An integrator wants an optical sensor to find a forklift's traverse frame from above. The frame is black and offers no surface that stands out, so it needs a target.

- The target must be level, at least 100 mm wide and 150 mm deep, and lie behind the frame's upper track.
- The track is a steel channel with an upright rear face 65 mm high, which can be welded to. Its top edge is the datum.
- The target's top may lie between 5 and 15 mm above that edge.
- It carries no load but its own weight and the shaking of a truck at 2 m/s.
- It must show clearly against black paint.
- Indoor use, 60 a year.

A level face fixed to an upright one is an angle, and one bend makes it. The level leg is 170 mm deep and 116 mm wide, a little over the asked target, so that the sensor need not be set exactly. Its top is 8 mm above the track's edge.

The other leg hangs 50 mm down the track's rear face. That leaves 15 mm of the face free below it for a weld.

Sheet of 3 mm is stiff enough for a leg that carries only itself, about 0.5 kg. Mild steel welds directly to the track, so no screws can work loose.

The blank is a plain rectangle, laser-cut and bent at a 3 mm inside radius. Light grey paint makes it stand out from the black frame.

The model, in FreeCAD:

```python
"""Sensor flag."""

import math

import FreeCAD as App
import Part
from FreeCAD import Vector

t, r = 3, 3  # sheet thickness, inside radius
x = -58


def bend(radius):
    """A quarter arc about the bend's centre, from the upright face to the level one."""
    y, z = -(r + t), 8 - (r + t)
    d = radius * math.sqrt(0.5)
    return Part.Arc(
        Vector(x, y + radius, z),
        Vector(x, y + d, z + d),
        Vector(x, y, z + radius),
    ).toShape()


# The section of bent sheet
outer = bend(r + t)
inner = bend(r)
upright = Part.makePolygon([
    inner.Vertexes[0].Point,
    Vector(x, -t, -50),
    Vector(x, 0, -50),
    outer.Vertexes[0].Point,
])
level = Part.makePolygon([
    outer.Vertexes[-1].Point,
    Vector(x, -170, 8),
    Vector(x, -170, 8 - t),
    inner.Vertexes[-1].Point,
])
section = Part.Wire(upright.Edges + [outer] + level.Edges + [inner])

flag = Part.Face(section).extrude(Vector(2 * 58, 0, 0))

result = flag
Part.show(result)
```
